- Each hollow block that holds a drone's folding arm is open at top and bottom. This part closes one opening, to stiffen the block against the arm's twisting.
- Datum: midway between the arm's two hinge pins; x runs back into the body, y across.
- The block is 104 mm high. Its flanks are 3.5 mm thick, with outer faces at y ±30. A cross wall has its front face at x 56.
- The slanting back wall has outer corners at (222, 30), (227, 25), (196, -28) and (188, -30).
- M6 threads in the block: (205, 23), (150, 23), (150, -23) and (85, -23).
- A 10 mm pin must pass at (85, 21), where the block has a 10.5 mm hole for it.
- The arm is shaken in twist at 49 to 62 Hz.
- Outdoors; hands reach it. 800 a year.

Two flanks alone resist twist poorly: their torsion constant is 2 × 104 × 3.5³/3, about 3,000 mm⁴. A 1 mm sheet across top and bottom makes a closed tube, for which 4A²/∮(ds/t) gives about 810,000 mm⁴. The end walls already brace the flanks, so the real gain is much smaller. Thin sheet is enough, because the enclosed area does the work.

The lid is therefore a flat laser-cut piece of 5052-H32. It follows the block's outline from the cross wall to the slanting back wall, so that it bears on walls all round and can be bonded there. Four 6.5 mm holes take M6 screws.

The pin's hole is 11 mm, so the block guides the pin and the lid doesn't. A flat piece can be turned over, so one drawing covers top and bottom on both sides of the aircraft. The outline's edges are broken by 0.2 mm; those of the round holes stay as cut. Screw heads cover four of these, but the pin's hole lies open to the hand. Its edges must be broken by 0.2 mm too, on both faces; the program doesn't do so yet.

CAD program (build123d, mm):

```python
"""Root lid."""

import math
from functools import cache
from build123d import *

CORNER_X = 1332
CORNER_Y = 790
CORNER_ANGLE = 45
ARM_REACH = 655  # from the hinge pins to the rotor axis
PIN_Y = 30
CORNER_PAD = 7
PORTS = ((-205, 1), (-150, 1), (-150, -1), (-85, -1))
PORT_BOSS = 12
ROOT_WEB_X = -56  # the front face of the block's cross wall, at which the lids end
STOW_AT = (-85, 21)
STOW_HOLE = 10.5
STRAP = 1.2
PANEL = 1.0
EDGE_BREAK = 0.2
KEEL_HALF = 192
KEEL_END = 758
INSIDE = KEEL_HALF - PANEL
CORNER_HINGE = (CORNER_X - ARM_REACH * math.cos(math.radians(CORNER_ANGLE)), CORNER_Y - ARM_REACH * math.sin(math.radians(CORNER_ANGLE)))


def sin(angle):
    return math.sin(math.radians(angle))


def cos(angle):
    return math.cos(math.radians(angle))


def tan(angle):
    return math.tan(math.radians(angle))


def outline(corners):
    """A face through corners (x, y) or (x, y, radius)."""
    spots, runs = [Vector(c[0], c[1]) for c in corners], []
    for k, spot in enumerate(spots):
        radius = corners[k][2] if len(corners[k]) > 2 else 0
        back, ahead = (spots[k - 1] - spot).normalized(), (spots[(k + 1) % len(spots)] - spot).normalized()
        half = math.acos(max(-1, min(1, back.dot(ahead)))) / 2
        reach = radius / math.tan(half)
        runs.append([spot + back * reach, spot + (back + ahead).normalized() * (radius / math.sin(half) - radius), spot + ahead * reach] if radius else [spot])
    edges = []
    for run, after in zip(runs, runs[1:] + runs[:1]):
        if len(run) == 3:
            edges.append(Edge.make_three_point_arc(*run))
        if (after[0] - run[-1]).length > 1e-6:
            edges.append(Edge.make_line(run[-1], after[0]))
    face = Face(Wire(edges))
    return face if face.normal_at().Z > 0 else -face


def edges_broken(sheet, t, edge):
    """A sheet piece with a chamfer on both corners of its cut edges, except at round holes. With edge = 0 it is as the laser leaves it."""
    if not edge:
        return sheet
    with BuildPart() as piece:
        add(sheet)
        cut_faces = piece.faces().filter_by(lambda face: 2 * face.area < t * sum(e.length for e in face.edges()))
        rims = [e for face in cut_faces if not any(e.is_closed for e in face.edges()) for e in face.edges()]
        chamfer([e for e in rims if rims.count(e) == 1], edge)
    return piece.part


def at_corner(x, y):
    """A point of the beam's plan, seen from the front left hinge."""
    x, y = x - CORNER_HINGE[0], y - CORNER_HINGE[1]
    return (x * cos(CORNER_ANGLE) + y * sin(CORNER_ANGLE), y * cos(CORNER_ANGLE) - x * sin(CORNER_ANGLE))


END_INSIDE = KEEL_END - STRAP
SIDE_KINK = CORNER_HINGE[0] - (CORNER_HINGE[1] - INSIDE + PIN_Y / cos(CORNER_ANGLE)) / tan(CORNER_ANGLE)  # where the block's flanks meet the body's side and end walls
END_KINK = CORNER_HINGE[1] - (CORNER_HINGE[0] - END_INSIDE) * tan(CORNER_ANGLE) - PIN_Y / cos(CORNER_ANGLE)
PORT_SPOTS = [(x, flank * (PIN_Y - PORT_BOSS / 2 - 1)) for x, flank in PORTS]


@cache
def make_root_lid(edge=EDGE_BREAK):
    """Bonded and screwed to the top and the bottom of the block. With its cross wall, the two lids make a closed box of it, which is three and a half times as stiff against the arm's twisting. Drawn with x running toward the arm, so the brief's x is -x here."""
    back = [at_corner(SIDE_KINK, INSIDE), at_corner(SIDE_KINK, INSIDE - CORNER_PAD), at_corner(END_INSIDE - CORNER_PAD, END_KINK - 4), at_corner(END_INSIDE, END_KINK)]
    with BuildPart() as lid:
        with BuildSketch():
            add(outline([(ROOT_WEB_X, -PIN_Y, 2), (ROOT_WEB_X, PIN_Y, 2), *back]))
            with Locations(*PORT_SPOTS):
                Circle(3.25, mode=Mode.SUBTRACT)
            with Locations(STOW_AT):
                Circle(STOW_HOLE / 2 + 0.25, mode=Mode.SUBTRACT)
        extrude(amount=PANEL)
    return edges_broken(lid.part, PANEL, edge)


result = make_root_lid()
```
